This part houses a wheel motor and joins it to a sprung suspension. Datum: motor axis and inboard face; z outboard, y up, mm.

- Stator, 50 × 14: z 10.5 to 24.5; windings, 46.8 across, reach 4 further each way.
- Rotor bearing, 19 × 6: z 29.5 to 35.5.
- Inboard shield: 50 pilot, M3 screws on a 60 circle at 45°.
- Reducer: seats at z 38, 16 spigot, M5 screws on a 64 circle at 40, 140, 220 and 320°.
- Suspension arms: 6 mm shoulder screws with M5 ends enter both sides at z 24, y −28 and +40. The arms' bush faces are 58.4 apart.
- Damper eye, 10 wide, 12 across: z 24, y 56, on a 6 mm shoulder screw, its shoulder 20 long, with an M5 end.
- Two M5 breathers: sides, z 8.
- Loads: 405 N upward, 74 outboard of the pivots; 21 N m about the axis; 405 N downward from the damper.
- 80 a year, indoors.

Stator, bearing and shield must share one axis, so I mill the block from 6061-T6 and cut all those seats in one set-up. The reducer's face, the fork and the side holes follow.

The body is 58 mm wide, which leaves 0.2 mm to each bush face and a 4 mm wall beside the stator to carry its heat away. The stator seat is 50.03 mm, for bonding. Behind it a 48.8 mm bore clears the windings and leaves a shoulder for the stator. The bearing stops against a 2.5 mm lip round the 16 mm spigot hole.

Each pivot screw's shoulder stands 4 mm deep in a socket, so side load bypasses the thin undercut above its thread.

The damper's fork has two 9.6 mm cheeks, 10.4 mm apart; one is reamed for the shoulder, the other tapped. The damper's 405 N puts under 3 MPa on them beside the pin.

The part in CadQuery (millimetres):

```python
"""Knuckle. Motor housing and suspension upright in one."""

import math
import cadquery as cq

PIVOT_X = 160  # outer pivots, from the robot's middle plane, as is each *_AT; the inboard face lies at KNUCKLE_AT
ARM_LEVELS = (-28, 40)  # lower and upper pivots, from the axle
BOND = 0.03
PIVOT_SUNK = 4
BUSH_BORE = 6
DAMPER_LEVEL, DAMPER_PIN, CLEVIS_GAP, CLEVIS_T = 56, 20, 10.4, 14  # its lower eye above the axle, and the forks that hold both eyes
CLEVIS_W = 2 * DAMPER_PIN - CLEVIS_GAP
KNUCKLE_AT, KNUCKLE_L, KNUCKLE_W, KNUCKLE_TOP, KNUCKLE_BOTTOM = 136, 38, 58, 48, -34
STATOR_D = 50
STACK = 14
WINDING = 4
STATOR_AT = KNUCKLE_AT + 10.5
ROTOR_BEARING = (8, 11.5, 19, 6)
FRONT_BEARING_AT = STATOR_AT + STACK + WINDING + 1
SHIELD_PCD = 60
BREATHER_AT = 144
REDUCER_SPIGOT = 16
REDUCER_PCD = 64
REDUCER_ANGLES = (40, 140, 220, 320)
PITCH = {3: 0.5, 5: 0.8}
SIDES = (1, -1)


def polar(r, angle):
    return r * math.cos(math.radians(angle)), r * math.sin(math.radians(angle))


def circle_of(pcd, angles=(45, 135, 225, 315)):
    return [polar(pcd / 2, a) for a in angles]


def blind_taps(plane, points, size, depth):
    """Tapped holes along the plane's normal, drilled three pitches deeper."""
    mouths = cq.Workplane(plane).pushPoints(points)
    threads = mouths.circle(size / 2).extrude(depth)
    drilled = mouths.circle((size - PITCH[size]) / 2).extrude(depth + 3 * PITCH[size])
    return threads.union(drilled)


def side_plane(x, z, side):
    """Faces inward from this side, with its x along y."""
    return cq.Plane(origin=(side * x, 0, z), xDir=(0, 1, 0), normal=(-side, 0, 0))


PIVOT_Z = PIVOT_X - KNUCKLE_AT
CLEVIS_TOP = DAMPER_LEVEL + CLEVIS_T / 2

STATOR_SEAT, WINDING_ROOM = (STATOR_D + BOND, STATOR_AT + STACK - KNUCKLE_AT), (STATOR_D - 1.2, FRONT_BEARING_AT - KNUCKLE_AT)  # diameter and depth
BEARING_SEAT, LEAD_IN = (ROTOR_BEARING[2] + BOND, WINDING_ROOM[1] + ROTOR_BEARING[3]), 0.5

knuckle = (
    cq.Workplane("XY")
    .center(0, (KNUCKLE_TOP + KNUCKLE_BOTTOM) / 2)
    .rect(KNUCKLE_W, KNUCKLE_TOP - KNUCKLE_BOTTOM)
    .extrude(KNUCKLE_L)
    .edges("|Z and <Y")
    .fillet(2)
)

# The stepped bore, with lead-ins to the stator's and the bearing's seats
bore = (
    cq.Workplane("XZ")
    .polyline([
        (0, 0),
        (STATOR_SEAT[0] / 2 + LEAD_IN, 0),
        (STATOR_SEAT[0] / 2, LEAD_IN),
        (STATOR_SEAT[0] / 2, STATOR_SEAT[1]),
        (WINDING_ROOM[0] / 2, STATOR_SEAT[1]),
        (WINDING_ROOM[0] / 2, WINDING_ROOM[1]),
        (BEARING_SEAT[0] / 2 + LEAD_IN, WINDING_ROOM[1]),
        (BEARING_SEAT[0] / 2, WINDING_ROOM[1] + LEAD_IN),
        (BEARING_SEAT[0] / 2, BEARING_SEAT[1]),
        (REDUCER_SPIGOT / 2, BEARING_SEAT[1]),
        (REDUCER_SPIGOT / 2, KNUCKLE_L),
        (0, KNUCKLE_L),
    ])
    .close()
    .revolve(360, (0, 0), (0, 1))
)
knuckle = knuckle.cut(bore)

# The fork on the knuckle's top
clevis_h = CLEVIS_TOP - KNUCKLE_TOP
clevis = (
    cq.Workplane("XY")
    .box(CLEVIS_W, clevis_h, CLEVIS_T)
    .edges("|Y")
    .fillet(1)
    .cut(cq.Workplane("XY").box(CLEVIS_GAP, 2 * clevis_h, 2 * CLEVIS_T))
    .translate((0, KNUCKLE_TOP + clevis_h / 2, PIVOT_Z))
)
knuckle = knuckle.union(clevis)

# Reducer's and shield's screws
outboard = cq.Plane(origin=(0, 0, KNUCKLE_L), xDir=(1, 0, 0), normal=(0, 0, -1))
knuckle = knuckle.cut(blind_taps(outboard, circle_of(REDUCER_PCD, REDUCER_ANGLES), 5, 12))
knuckle = knuckle.cut(blind_taps(cq.Plane.XY(), circle_of(SHIELD_PCD), 3, 10))

# Pivot sockets, with M5 in their floors, and breathers
pivots = [(level, 0) for level in ARM_LEVELS]
for side in SIDES:
    sockets = cq.Workplane(side_plane(KNUCKLE_W / 2, PIVOT_Z, side)).pushPoints(pivots).circle(BUSH_BORE / 2).extrude(PIVOT_SUNK)
    taps = blind_taps(side_plane(KNUCKLE_W / 2 - PIVOT_SUNK, PIVOT_Z, side), pivots, 5, 11)
    breather = (
        cq.Workplane(side_plane(KNUCKLE_W / 2, BREATHER_AT - KNUCKLE_AT, side))
        .circle(5 / 2)
        .extrude((KNUCKLE_W - STATOR_D) / 2 + 0.5)
    )
    knuckle = knuckle.cut(sockets).cut(taps).cut(breather)

# For the damper's pin: its shoulder fits one cheek, and its thread the other
cheek = (CLEVIS_W - CLEVIS_GAP) / 2
for side, d in zip(SIDES, (BUSH_BORE + 0.02, 5)):
    pin_hole = cq.Workplane(side_plane(CLEVIS_W / 2, PIVOT_Z, side)).center(DAMPER_LEVEL, 0).circle(d / 2).extrude(cheek)
    knuckle = knuckle.cut(pin_hole)

result = knuckle
```
